Wires pass through the hollow motor shaft of a robot joint. The shaft turns at 2100 rpm, the joint 101 times slower. We need a guard that turns with the joint, keeps the wires off the shaft, and carries the joint's angle to an encoder at the far end.

Measured from the outer face of the joint's output flange:
- the flange holds the guard in a bore of 14.06 mm, from 0 to 12;
- the shaft's bore is 15 mm;
- the encoder's hub has a 14.04 mm bore from 132.6 to a shoulder at 138.8. A cone-point M2 screw, radial at 136.85, must find the same place after every service.

Three leads up to 2.4 mm thick go through one by one, each with a plug of at most 5.6 mm square. Only the encoder's drag loads it. 60 a year.

The guard has to be thin: the shaft leaves 15 mm outside, and a plug must pass beside leads that are already in. Drawn aluminium tube, 14 mm outside and 12 mm inside, leaves 0.5 mm to the shaft and 12 mm for the wires. Aluminium also stays neutral beside a magnetic encoder, where steel would disturb the field.

I saw it to 138.5 mm, which ends 0.3 mm short of the hub's shoulder, so the tube never pushes the encoder out of place. One end is bonded into the flange over 12 mm. Drawn tube can come several hundredths over 14 mm, and the hub's bore allows only 0.04 mm, so I polish both ends until they slide into hub and flange.

A 1.5 mm hole in one wall, at 136.85 mm, takes the screw's cone. It puts the hub back at the same angle and height each time, which a screw on plain tube would not.

The leads twist against the tube's inner edges as the joint turns, and sharp edges could cut them through to the metal. So both inner edges have a radius of 0.5 mm, half the wall. A burr in the screw's hole would cut them too: I take it off on the inside with a scraper from the encoder's end. On the outside I polish it flush, so that the hub slides on, but don't countersink the hole, because the cone sits on its rim.

CAD program (build123d, mm):

```python
"""Large wire tube."""

import math
from types import SimpleNamespace
from build123d import *

GLUE = 0.03
LARGE_RING = SimpleNamespace(name="Large", r=75, band=13, skin=2, rim=5, m=5, grip=10, count=12, bolt_r=66.5, key=10, neck=61, port=58, twist=8, pilot=8, lock=(6, 16), lock_z=4.8, lock_angle=90)
FLANGE_FACE = 2.5
CAP_SLANT = 13
GREASE_WALL = 2
TUBE_R, TUBE_WALL = 7, 1
TUBE_EDGE = 0.5  # radius of the inner edges, which the leads twist against
SEAL_W = 4
CAN_END = 9.5
STAR_T = 2.5
LINING_T = 0.8
THRUST_T = 1
SHIM_T = 0.5
SPRING_SET = 0.6
ENCODER_W = 2.5
ENCODER_COLLAR = (12, 3.5)
ENCODER_SEAT = 1.5
READ_H = 3
READ_GAP = 0.5
PIN_Z = 5
BOARD_T = 1.6
BOARD_LIFT = 15
PLATE_LIFT = 12
HEAVY_PLUG = SimpleNamespace(name="Heavy", size=(10, 21, 8.3), pitch=6.4, pin=2.6, slot=9, amps=30, grams=7)


def joint_size(ring, **sizes):
    """One joint size with its heights along the axis, from the coupling face (z = 0) toward the cap."""
    s = SimpleNamespace(name=ring.name, ring=ring, r=ring.r, m=ring.m, **sizes)
    s.pitch_r = s.gear * 1.27
    s.hub = ring.band + SEAL_W - 1  # the output flange meets the circular spline
    s.race = s.hub + s.spline_w  # the output bearing begins
    s.brim = s.race + s.race_w  # the flexspline's brim begins
    s.can = s.brim + s.brim_t
    s.shoulder = s.can + s.can_t
    s.ledge = s.shoulder + s.ledge_t
    s.stack = s.can + GREASE_WALL + 1 + s.winding
    s.stack_top = s.stack + s.stack_w
    s.rear = s.stack_top + s.winding + 1.5
    s.can_top = s.rear + CAN_END
    s.star = s.can_top + PIN_Z - STAR_T / 2
    s.thrust = s.star - GLUE - LINING_T - THRUST_T
    s.spring = s.thrust - s.disc[1] - (1 - SPRING_SET) * s.disc[2]
    s.shim = s.spring - SHIM_T
    s.board = s.can_top + BOARD_LIFT
    s.encoder = s.board - READ_H - READ_GAP - ENCODER_W
    s.reading = s.board + BOARD_T + READ_H + READ_GAP
    s.plate = s.board + BOARD_T + PLATE_LIFT
    s.top = s.centre + s.crown
    s.parting = s.centre + s.r + 2 - s.r * math.tan(math.radians(CAP_SLANT))  # on the axis
    s.can_r = s.motor_r + 3.5
    s.rotor_seat = s.stack_top + 2 - s.web
    return s


LARGE = joint_size(LARGE_RING, centre=90, branch=86, branch_r=74, blend=8, flange_t=16, crown=84, ribs=(75, 105, 135, 165, 195, 225, 255, 285),
                   gear=32, gear_r=71, split_r=56.5, gear_bolt_r=66, out_bolt_r=50, bolts=12, out_bolts=16, gear_screw=40, out_screw=35, out_grip=8,
                   spline_w=14, race_w=25, brim_t=3, can_t=5, ledge_t=13, gear_grams=2940,
                   motor_r=57.5, gap_r=43.5, rotor_r=36, stack_w=25, winding=6.5, slots=24, web=14, torque=4.3, amps=22, rpm=2100, motor_grams=(920, 367),
                   lead_d=2.4, plug=HEAVY_PLUG, disc=(35.5, 0.7, 1, 338), lining=(15, 20), star_r=25, arms=4, post_r=55, posts=(45, 135, 225, 315), board_r=66, plug_r=52, lead_angle=90,
                   gear_torque=281, rated=281, peak=330, speed=120)


def chamfered(profile):
    """The corners of a turned profile of (r, z) or (r, z, chamfer)."""
    points = []
    for before, corner, after in zip(profile[-1:] + profile, profile, profile[1:] + profile[:1]):
        at = Vector(*corner[:2])
        points += [at + (Vector(*other[:2]) - at).normalized() * corner[2] for other in (before, after)] if len(corner) > 2 else [at]
    return [(p.X, p.Y) for p in points]


def half_section(profile):
    """A turned profile, ready to revolve about Z."""
    with BuildSketch(Plane.XZ) as sketch:
        Polygon(*chamfered(profile), align=None)
    return sketch.sketch


def band_section(inner, outer, z0, z1):
    return half_section([(inner, z0), (outer, z0), (outer, z1), (inner, z1)])


def facing(at, way):
    """A place whose Z points along way."""
    return Plane(origin=at, z_dir=way).location


def wire_tube_length(s):
    """It ends in the encoder's hub."""
    return math.floor(2 * (FLANGE_FACE + s.reading + ENCODER_W + ENCODER_COLLAR[1])) / 2


def encoder_seat(s):
    """The hole in the wire tube that the cone of the encoder hub's screw sits in."""
    return Pos(0, 0, s.reading + FLANGE_FACE) * encoder_screw(TUBE_R)


def encoder_screw(r=ENCODER_COLLAR[0]):
    return facing((-r, 0, ENCODER_W + ENCODER_COLLAR[1] / 2), (-1, 0, 0))


s = LARGE

with BuildPart() as tube:
    revolve(band_section(TUBE_R - TUBE_WALL, TUBE_R, 0, wire_tube_length(s)), Axis.Z)
    fillet(tube.edges().filter_by(GeomType.CIRCLE).group_by(SortBy.RADIUS)[0], TUBE_EDGE)
    with Locations(encoder_seat(s)):
        Hole(ENCODER_SEAT / 2, 2 * TUBE_WALL)  # deburred on the inside

result = tube.part
```
